In a worn robot arm, a linkage of upright 8 mm pins turns the arm about the shoulder, and this bar drives both of its parallelograms. From its first pin, on a fixed link whose barrel is 39.6 mm high over its bush flanges, the second pin lies 97 mm away and the third 49 mm beyond that, turned 27 degrees anticlockwise from above; the second and third sit in neighbours' forks with 40 mm gaps and use bushes 10 mm outside with 1 mm flanges. It swings 90 degrees. At one end of the swing the fixed link, 20 mm wide, closes to 33 degrees from the bar, and a 60 mm tall, 20 mm wide neighbour on the second pin folds back to 17 degrees from it. The bar may have to take 50 N m of tipping alone, and 30 N m from the wearer when its sides meet the stops; five a year.

Three pins and two folding neighbours leave little freedom in plan, so strength comes from height. The first end is a fork 60 mm high with 10 mm cheeks. Their centres are 50 mm apart, so 50 N m becomes 1,000 N on each cheek.

The rest is a 20 mm wide bar, 37.6 mm high, which fits the neighbours' 40 mm forks with two flanges and 0.4 mm of play. At the second pin's bore only 10 mm of width is left, where tipping gives 50,000 / (10 × 37.6² / 6) = 21 MPa.

I print it solid in PLA on its flank, so that the cheeks lie along the layers. The pin and bush holes are reamed afterwards.

The tall part ends 48.5 mm from the first pin. It is cut back along the folded neighbour with 0.8 mm of clearance, and the fork's throat is cleared the same way for the fixed link. The bar's plain flat sides serve as the stop faces.

The part in CadQuery (millimetres):

```python
"""Front bar."""

import math
import cadquery as cq

ROTATION_RANGE = (-30, 60)
LEAD_IN = 0.5
BAR_W = 20
BAR_H = 60
FORK_T = 10
FORK_GAP = BAR_H - 2 * FORK_T
BUSH_D = 8
BUSH_OD = 10
BUSH_FLANGE_T = 1
BARREL_H = FORK_GAP - 2 * BUSH_FLANGE_T - 0.4
CRANK, CRANK_AT = 97, 243  # base to inner bar; its direction with the arm straight ahead
TIP, TIP_AT = 49, 270  # inner bar to outer bar
COUPLER, COUPLER_AT = 108, 16  # inner and outer bar
SPREAD = 46  # front bar to rear bar
BAR_CLEAR = 0.8
FORK_ROOT = 16


def polar(r, angle):
    return r * math.cos(math.radians(angle)), r * math.sin(math.radians(angle))


def bar(start, length, angle, height, width=BAR_W):
    """A round-ended bar, from one pivot to the next."""
    return (
        cq.Workplane("XY", origin=(*start, 0))
        .transformed(rotate=(0, 0, angle))
        .center(length / 2, 0)
        .slot2D(length + width, width)
        .extrude(height / 2, both=True)
    )


TIP_X, TIP_Y = polar(TIP, TIP_AT - CRANK_AT)
FRONT_BAR_TIP = (CRANK + TIP_X, TIP_Y)


def pin_hole(point, d, high):
    """The cutter of a pin hole with a lead-in at both ends."""
    r = d / 2
    return (
        cq.Workplane("XZ")
        .polyline([
            (0, -high / 2),
            (r + LEAD_IN, -high / 2),
            (r, -high / 2 + LEAD_IN),
            (r, high / 2 - LEAD_IN),
            (r + LEAD_IN, high / 2),
            (0, high / 2),
        ])
        .close()
        .revolve(360, (0, 0), (0, 1))
        .translate((*point, 0))
    )


def fork_end(body, length, passing, base):
    """The tall end of a bar: a fork at the origin. passing: the way of the inner bar from the far pivot, when folded; base: the way of the base link where it comes nearest."""
    tall = (
        bar((0, 0), length, 0, BAR_H)
        .cut(
            cq.Workplane("XY", origin=(length, 0, 0))
            .box(BAR_W, 2 * BAR_W, 2 * BAR_H, centered=(False, True, True))
        )
        .cut(bar((CRANK, 0), COUPLER, passing, 2 * BAR_H, BAR_W + 2 * BAR_CLEAR))
    )
    gap = cq.Workplane("XY").box(2 * FORK_ROOT, 2 * BAR_W, FORK_GAP)
    return (
        body.union(tall)
        .cut(gap)
        .cut(bar((0, 0), SPREAD, base, FORK_GAP, BAR_W + 2 * BAR_CLEAR))
    )


FOLDED = CRANK_AT + ROTATION_RANGE[0]  # direction of the rear and front bars at the outer stop

link = bar((0, 0), CRANK, 0, BARREL_H).union(
    bar((CRANK, 0), TIP, TIP_AT - CRANK_AT, BARREL_H)
)
link = fork_end(link, CRANK / 2, 360 - FOLDED + COUPLER_AT, 180 - FOLDED)
link = link.cut(pin_hole((0, 0), BUSH_D, BAR_H))
for pivot in [(CRANK, 0), FRONT_BAR_TIP]:
    link = link.cut(pin_hole(pivot, BUSH_OD, BARREL_H))

result = link
```
